A curved aluminium beam slides through its holder on an X-ray stand. Each of its two sides has a groove, and sideways-bearing rollers press toward the groove's floor. Design the running surface for them, one per side, 120 a year.

All radii are from the beam's arc centre; widths are from its middle plane. The groove's floor lies at 78 mm and is free between radii 915.5 and 969.5 mm. The rollers are 22 mm in diameter and touch between radii 936 and 948 mm. They can be shimmed to your surface. Other rollers in the groove reach in to 84 mm, and you must stay clear of them.

The contacts travel from -57.5° to +71° on the beam, which runs from -105° to +73.5°. One roller may carry about 2.2 kN. The surface shows, and disinfectant reaches it.

On a 12 mm contact, 2.2 kN from a 22 mm roller gives about 780 MPa of contact pressure. Soft aluminium would rut, so the rollers need hard steel. Disinfectant and the visible position point to stainless: spring steel 301.

The strip is 4 mm thick. Its face lies at 82 mm, which leaves 2 mm to the neighbouring rollers. It is 20 mm wide, from radius 932.5 to 952.5 mm, so the contact has at least 3.5 mm of spare width on each side.

Flat strip is rolled on edge to the arc and bonded to the groove's floor; no screw head interrupts the track. It runs from -103° to +71.5°. At the upper end that is only 0.5°, or 8 mm, past the last contact, so the strip has to be bonded in its right place along the arc.

CAD program (CadQuery, mm):

```python
"""Side strip, drawn about the beam's arc centre; x = 0 is the middle of its own thickness, 80 mm from the beam's middle plane."""

import cadquery as cq

TRACK_R = 942.5
STRIP = (20, 4)
STRIP_SPAN = (-103, 71.5)


def make_side_strip():
    return (
        cq.Workplane("XY")
        .center(0, TRACK_R)
        .rect(STRIP[1], STRIP[0])
        .revolve(STRIP_SPAN[1] - STRIP_SPAN[0], (0, -TRACK_R, 0), (1, -TRACK_R, 0))
        .rotate((0, 0, 0), (1, 0, 0), STRIP_SPAN[0])
    )


result = make_side_strip()
```
